A robot's slide tows one cable chain and carries the foot of a second, upright one. One bracket holds both.

Datum: slide's middle in x, arm centreline in y, slide's top face in z; z up.
- Slide: M5 threads at x = −108, y = 76 and 96; its edge is at x = −126.
- Towed chain: hangs below, sole at z = 0, M4 at x = −162 ± 6.8, y = 86.
- Upright chain, 34 mm wide: stands against a face at y = −106, M4 at x = −147 ± 6.8, z = 109.
- Junction box, 90 × 34 mm: behind that face, M4 at x = −147, z = 142 and 202.
- Leads pass through the face at x = −147, z = 36, in a 20 mm bush.
- A neighbouring slide's 12 mm switch comes to y = −119, z = 14, and 8 mm nearer when a buffer gives. It reaches in to x = −136, its lead to −146 before it swings clear of the face.
- The upright chain brings 5 N m about x, reversing.
- 300 a year.

All these faces can lie on one bent strip, so I make it from 6 mm plate with a single bend. The pad on the slide is 83 × 40 mm and also takes the towed chain from below. From it a 34 mm strip, as wide as the upright chain, runs back and turns up to z = 209, between chain and junction box. Six millimetres gives all the M4 screws their thread, so there are no nuts.

The switch would hit the bend. A notch 18 mm deep from the strip's edge lets it in and leaves 2 mm beyond its lead. It runs 20 mm along the strip, through flange and bend.

That leaves 16 mm of width at the notch, and 7 mm on each side of the bush hole. At the hole 5 N m gives 60 MPa, and it reverses every cycle, so I choose S355 for margin against fatigue. At the notch's inner corner in the flat strip the same moment gives 52 MPa, and a sharp corner can double that or more. So it has a 3 mm radius, like the notch's corner in the flange. The bend has a 10 mm inner radius. The part is cut by laser, bent, tapped and blackened.

The model, in CadQuery:

```python
"""Runner chain deck. Here z = 0 lies 86 below the slide's top face."""

import math
import cadquery as cq

CROSS_SEAT = 46
BLOCK_H = 28
SLIDE_T = 12
SLIDE_Z1 = CROSS_SEAT + BLOCK_H + SLIDE_T
DECK_T = 6
ARM_TOP_Z = -20
STAGE_W = 46
DOG_Z = 120
LINK_PITCH, LINK_H, LINK_W = 35, 25, 34
SOLE = 2  # an end link stands so far off its plate
JUNCTION_Z, JUNCTION_H, FLANGE_HOLE_Z = 250, 90, 122
NOTCH_W = 18
NOTCH_L = 20
NOTCH_RISE = 5
LIFT_CHAIN_X, LIFT_CHAIN_FOOT = -147, 195
CROSS_CHAIN_X, CROSS_CHAIN_Y = -162, 86
BUSH_D = 20
CLEAR_5 = 5.5

rise = LINK_H / 2 + SOLE  # of the chain's pins, over a plate
# The lift chain turns through 180 degrees in 6 hinges
LIFT_CHAIN_BEND = LINK_PITCH * sum(math.sin(math.radians(a)) for a in range(15, 180, 30))
MOVING_LEG_Y = STAGE_W / 2 + DECK_T + rise
LIFT_CHAIN_Y = MOVING_LEG_Y - LIFT_CHAIN_BEND
FLANGE_Y = LIFT_CHAIN_Y - (rise + DECK_T)

lane, half = LIFT_CHAIN_X, LINK_W / 2
flange_top = JUNCTION_Z + JUNCTION_H / 2

# The bent strip
deck = (
    cq.Workplane("YZ", origin=(lane - half, 0, 0))
    .polyline([
        (FLANGE_Y, flange_top),
        (FLANGE_Y, SLIDE_Z1),
        (66, SLIDE_Z1),
        (66, SLIDE_Z1 + DECK_T),
        (FLANGE_Y + DECK_T, SLIDE_Z1 + DECK_T),
        (FLANGE_Y + DECK_T, flange_top),
    ])
    .close()
    .extrude(2 * half)
    .edges("|X")
    .edges(cq.selectors.NearestToPointSelector((lane, FLANGE_Y + DECK_T, SLIDE_Z1 + DECK_T)))
    .fillet(10)
    .edges("|X")
    .edges(cq.selectors.NearestToPointSelector((lane, FLANGE_Y, SLIDE_Z1)))
    .fillet(10 + DECK_T)
)

# The plate on the slide
far = CROSS_CHAIN_X - half
plate = (
    cq.Workplane("XY", origin=((far - 96) / 2, (66 + 106) / 2, SLIDE_Z1))
    .rect(-96 - far, 106 - 66)
    .extrude(DECK_T)
    .edges("|Z")
    .fillet(4)
)
deck = deck.union(plate)

# the product arm's switch enters this notch as the buffer between the slides gives
edge, root = lane + half, ARM_TOP_Z + DOG_Z + NOTCH_RISE
notch = (
    cq.Workplane("XZ", origin=(0, FLANGE_Y, 0))
    .polyline([
        (edge, SLIDE_Z1),
        (edge, root + NOTCH_RISE),
        (edge - NOTCH_W, root),
        (edge - NOTCH_W, SLIDE_Z1),
    ])
    .close()
    .extrude(-NOTCH_L)
    .edges("|Y")
    .edges(cq.selectors.NearestToPointSelector((edge - NOTCH_W, FLANGE_Y + NOTCH_L / 2, root)))
    .fillet(3)
)
# Its corner in the flat strip is rounded like the one in the flange, against fatigue
deck = (
    deck.cut(notch)
    .edges("|Z")
    .edges(cq.selectors.NearestToPointSelector(
        (edge - NOTCH_W, FLANGE_Y + NOTCH_L, SLIDE_Z1 + DECK_T / 2)
    ))
    .fillet(3)
)

# Holes in the plate: deck screws, then the cross chain's end link
deck = (
    deck.copyWorkplane(cq.Workplane("XY", origin=(0, 0, SLIDE_Z1 + DECK_T)))
    .pushPoints([(-108, y) for y in (76, 96)])
    .hole(CLEAR_5, DECK_T)
    .pushPoints([(CROSS_CHAIN_X + s * LINK_W / 5, CROSS_CHAIN_Y) for s in (-1, 1)])
    .hole(4, DECK_T)
)

# Holes in the flange: junction screws, the lift chain's end link and the bush
deck = (
    deck.copyWorkplane(cq.Workplane("XZ", origin=(0, FLANGE_Y, 0)))
    .pushPoints([(lane, JUNCTION_Z + z) for z in (-22, 38)])
    .hole(4, DECK_T)
    .pushPoints([(lane + s * LINK_W / 5, LIFT_CHAIN_FOOT) for s in (-1, 1)])
    .hole(4, DECK_T)
    .pushPoints([(lane, FLANGE_HOLE_Z)])
    .hole(BUSH_D, DECK_T)
)

result = deck
```
